A brace is needed to lead the pull of a fall-arrest line, 2.0 kN straight astern, from the tail arm of a wall-climbing robot into its two thin side walls. From the line of two M5 screws, 14 mm apart, that clamp the brace on top of the arm, the tail panel begins 8 mm behind; the walls' inner faces lie 112.5 mm to either side, each with two 4.5 mm holes 74 and 82 mm ahead and 4 mm above the arm's top, electronic modules on the walls begin at 88 mm, and a fan duct of 98 mm diameter is centred 124 mm ahead. Two rail pillars of 12 mm diameter, over which the brace is lowered, stand 61 mm to either side and 59.6 mm ahead. Fifty a year are wanted, as light as the load allows.

The walls are strong along their own plane and weak across it. A plain crossbar would pull them inward, so the brace is a closed triangle: two ties run from the arm to the walls, and a strut between the walls takes the inward pull.

The ties lean 34.5° from the crosswise direction, so each carries 1,000 N / sin 34.5° = 1,760 N. At 7 × 8 mm that is 31 MPa, where aluminium 6061-T6, the plate's material, yields at about 240 MPa. The strut carries 1,450 N in compression; over its free length of about 187 mm it would buckle near 4.5 kN, a margin of three. Its front edge passes the duct with 1.5 mm to spare, and its rear edge the rail pillars, which stand inside the triangle, with 0.9 mm.

Plate of 8 mm leaves 2 mm of metal on each side of the M4 threads in the ends. These are 9.5 mm deep, in pads 14 mm wide that stop 1.5 mm short of the modules. Laser cutting makes outline and opening in one go; the apex is then drilled 5.5 mm and the ends are tapped in a jig, so that both pairs meet the walls' holes.

The model, in FreeCAD:

```python
"""Anchor brace. A triangle on top of the arm: two ties to the side walls, and a strut between them.

z = 0 is the arm's top and +y points ahead; the line of the two M5 screws lies at y = -239.
"""

import math
import FreeCAD as App
import Part
from FreeCAD import Vector

WALL_X = 114
WALL_T = 1.5
PANEL_Y = -249
PANEL_T = 2
ANCHOR_RISER = 16
ANCHOR_SCREW_X = 7
ANCHOR_BACK = PANEL_Y + PANEL_T
ARM_T = 8
ARM_NECK = 13
ARM_SCREW_Y = ANCHOR_BACK + ANCHOR_RISER / 2
BRACE_W, BRACE_STRUT_Y, BRACE_SCREW_YS, BRACE_PAD = 7, -172.5, (-165, -157), 14
PITCH = {2: 0.4, 2.5: 0.45, 3: 0.5, 4: 0.7, 5: 0.8, 6: 1, 8: 1.25}
CLEARANCE = {2: 2.4, 2.5: 2.9, 3: 3.4, 4: 4.5, 5: 5.5, 6: 6.6}
BRACE_THREAD = 9.5
UP = Vector(0, 0, 1)
SIDES = (1, -1)


def mirrored(half):
    """A symmetric outline from its right half."""
    return half + [(-u, *rest) for u, *rest in reversed(half)]


def outline(corners):
    """A face through corners (u, v, radius)."""
    points = [Vector(u, v, 0) for u, v, radius in corners]
    arcs = []
    for i, (u, v, radius) in enumerate(corners):
        point = points[i]
        back = (points[i - 1] - point).normalize()
        ahead = (points[(i + 1) % len(points)] - point).normalize()
        half = back.getAngle(ahead) / 2
        reach = radius / math.tan(half)
        middle = (back + ahead).normalize() * (radius / math.sin(half) - radius)
        arcs.append((point + back * reach, point + middle, point + ahead * reach))
    edges = []
    for i, arc in enumerate(arcs):
        edges.append(Part.LineSegment(arcs[i - 1][2], arc[0]).toShape())
        edges.append(Part.Arc(*arc).toShape())
    return Part.Face(Part.Wire(edges))


def drill(shape, points, way, d, depth):
    return shape.cut([Part.makeCylinder(d / 2, depth, point, way) for point in points])


def core_depth(d, depth):
    return depth + 3 * PITCH[d]


def tap(shape, points, way, d, depth):
    """Blind threads, and the core holes under them."""
    shape = drill(shape, points, way, d, depth)
    return drill(shape, points, way, d - PITCH[d], core_depth(d, depth))


def anchor_brace():
    web, pad_end, apex = WALL_X - WALL_T, BRACE_SCREW_YS[1] + 4.5, ARM_SCREW_Y - 2
    slope = (BRACE_STRUT_Y - apex) / (web - ARM_NECK)
    inner = lambda y: ARM_NECK + (y - apex - BRACE_W * math.hypot(1, slope)) / slope
    plate = outline(mirrored([
        (ARM_NECK, ANCHOR_BACK + 1, 2),
        (ARM_NECK, apex, 2),
        (web, BRACE_STRUT_Y, 2),
        (web, pad_end, 1),
        (web - BRACE_PAD, pad_end, 3),
        (web - BRACE_PAD - 5, BRACE_STRUT_Y + BRACE_W, 4),
    ]))
    window = outline(mirrored([(inner(y), y, r) for y, r in ((ARM_SCREW_Y + 9, 8), (BRACE_STRUT_Y, 3))]))
    return plate.extrude(UP * ARM_T).cut(window.extrude(UP * ARM_T))


brace = anchor_brace()
brace = drill(brace, [Vector(s * ANCHOR_SCREW_X, ARM_SCREW_Y, 0) for s in SIDES], UP, CLEARANCE[5], ARM_T)
for s in SIDES:
    points = [Vector(s * (WALL_X - WALL_T), y, ARM_T / 2) for y in BRACE_SCREW_YS]
    brace = tap(brace, points, Vector(-s, 0, 0), 4, BRACE_THREAD)

result = brace
Part.show(result)
```
